- A landing leg bolted under a drone's lower plate would break that plate by bending. This part, between the two frame plates, brings the upper plate in to help.
- Datum: on the lower plate's top face, above the point where the leg's axis meets the plate; x outward, z up.
- Lower plate: M3 screws come up at x = 12 and -7, y = ±16. No nut can be reached there.
- Upper plate: its underside is at z = 28; M3 screws come down at x = 12, y = ±6.
- Load: 11.3 N m tipping the leg outward and up. The plates' mid-planes are 30 mm apart.
- Two thin aerial leads cross along x at z = 15, within 8 mm of the middle.
- 100 a year.

Turned into a couple, 11.3 N m over 30 mm is 377 N along each plate, a direction in which thin sheet is strong. The part only has to carry that force from top to bottom.

Four 8 mm posts stand over the lower screws. The outer two rise the full 28 mm, and the inner two stop at 9 mm. A sloping web, 3 mm thick, joins each pair. At the level of the short posts the two webs see 377 N × 19 mm / 361 mm³ = 20 MPa, within PA12's reach.

A beam, 8 × 8 mm, joins the tall posts and takes the upper screws. Its underside is at z = 20, so the aerial leads pass beneath it. All six screws run into brass inserts.

It is printed in PA12 powder on its side, so that the webs lie in the layers and the load does not pull them apart there. The beam runs across the layers. Each upper screw bends it with half the force, 10 mm from the nearer post: 188 N × 10 mm / 75 mm³ = 25 MPa at the insert holes. That is more than in the webs, but sintered PA12 holds about 40 MPa across its layers.

The model, in build123d:

```python
"""Leg brace. Origin on top of the lower plate, above the point where the leg's axis meets the plate; +x outward. The leg's moment goes through it into both plates, as push and pull along them."""

from build123d import *

INSERT_D, INSERT_L = 4, 5  # M3 heat-set insert
PLATE_GAP = 28
SOCKET_SHIFT = 2.5
SOCKET_HOLES = [(SOCKET_SHIFT + a * 9.5, b * 16) for a in (1, -1) for b in (1, -1)]
BRACE_POST, BRACE_FOOT, BRACE_WEB, BRACE_BEAM = 8, 9, 3, 8  # ties the leg to both plates
BRACE_HOLES = [(SOCKET_HOLES[0][0], side * 6) for side in (1, -1)]
ABOVE = (Align.CENTER, Align.CENTER, Align.MIN)
BELOW = (Align.CENTER, Align.CENTER, Align.MAX)
CUT = Mode.SUBTRACT


def outline(points, plane=Plane.XZ):
    with BuildSketch(plane) as sketch:
        with BuildLine():
            Polyline(*points, close=True)
        make_face()
    return sketch.sketch


outer, inner = SOCKET_HOLES[0][0], SOCKET_HOLES[-1][0]
with BuildPart() as brace:
    with Locations(*SOCKET_HOLES):
        Cylinder(BRACE_POST / 2, BRACE_FOOT, align=ABOVE)
    with Locations(*SOCKET_HOLES[:2]):
        Cylinder(BRACE_POST / 2, PLATE_GAP, align=ABOVE)
    for _, y in SOCKET_HOLES[:2]:
        extrude(outline([(inner, 0), (outer, 0), (outer, PLATE_GAP), (outer - BRACE_POST / 2, PLATE_GAP), (inner, BRACE_FOOT)], Plane.XZ.offset(y)), amount=BRACE_WEB / 2, both=True)
    with Locations((outer, 0, PLATE_GAP)):
        Box(BRACE_POST, 2 * SOCKET_HOLES[0][1], BRACE_BEAM, align=BELOW)
    with Locations(*SOCKET_HOLES):
        Cylinder(INSERT_D / 2, INSERT_L + 2, align=ABOVE, mode=CUT)
    with Locations(*[(x, y, PLATE_GAP) for x, y in BRACE_HOLES]):
        Cylinder(INSERT_D / 2, BRACE_BEAM, align=BELOW, mode=CUT)

result = brace.part
```
